Power leads leave a motor through a window in a flat pad and enter a connector box screwed on top. Design the seal between pad and box.

From the pad's centre, x across and y along the motor, in mm:
- The pad is 55 (x) by 32 (y). A channel 43 wide and 0.8 deep runs its whole length in y. The box's foot covers the pad, but for an opening over the window that reaches 18 from the centre in x and 13.4 in y, and clamps hard on the ledges beside the channel. Near x −3 a core hole nicks the foot's edge, in to y −15.1.
- A notch 6 wide, as deep as the channel, crosses both ledges at y 0.
- The window is 21 (x) by 20 (y), centred at x −6, with cast edges.
- Four insulated leads, 2.6 in diameter, pass through and may shake against the edge.
- The seal must not slip while the box is lowered onto it.
- IP67, oil splash, −15 °C in storage. 8,000 a year.

The clamped height is fixed at 0.8 mm by the channel, so thickness sets the squeeze. Sheet 1 mm thick is pressed by a fifth, whatever the screw torque. Nitrile stands the oil, and a steel-rule die cuts the whole outline in one stroke.

The body is 42.5 × 31.5 mm, a quarter of a millimetre clear of the channel on each side. Two tabs, 54 mm over their ends and 5.6 wide, lie in the ledge notches. They hold the gasket in place along the motor while the box comes down.

I make the opening smaller than the window: 18 × 17 mm against 21 × 20. The rubber then stands 1.5 mm into the window all round, and the leads rub on it and not on the cast edge. On the narrowest side 4.75 mm of rubber still bears on the pad beside the window. The foot squeezes only what lies outside its own opening, and that band is narrowest at the nick: 15.1 − 13.4 = 1.7 mm. Pressed by a fifth, nitrile pushes back with about 0.5 MPa, against 0.01 MPa from a metre of water, so the band seals.

The model, in CadQuery:

```python
"""Box gasket."""

import cadquery as cq

REAR_Z = 165
BRAKE_Z = 197
REAR_L = BRAKE_Z - REAR_Z
LEAD_WINDOW = (-9, 181, 21, 20)  # x from the motor's axis (it runs against the pad's x), distance behind the motor's mounting face, width, length
BOX_X = -15
BOX_Z = 181
BOX_FOOT = (55, REAR_L, 4)
GASKET_T = 1
GASKET_CHANNEL = 43  # the box is screwed down on the ledges either side of it
GASKET_TAB = 6  # a notch in each ledge locates the gasket by its tab
GASKET_LIP = 1.5  # stands into the lead window and keeps the leads off its edge

pad = (
    cq.Workplane("XY")
    .rect(GASKET_CHANNEL - 0.5, BOX_FOOT[1] - 0.5)
    .extrude(GASKET_T)
    .edges("|Z")
    .fillet(1.5)
)
tabs = (
    cq.Workplane("XY")
    .rect(BOX_FOOT[0] - 1, GASKET_TAB - 0.4)
    .extrude(GASKET_T)
    .edges("|Z")
    .fillet(1)
)
window = (
    cq.Workplane("XY")
    .center(BOX_X - LEAD_WINDOW[0], LEAD_WINDOW[1] - BOX_Z)
    .rect(*[side - 2 * GASKET_LIP for side in LEAD_WINDOW[2:]])
    .extrude(GASKET_T)
    .edges("|Z")
    .fillet(3)
)

result = pad.union(tabs).cut(window)
```
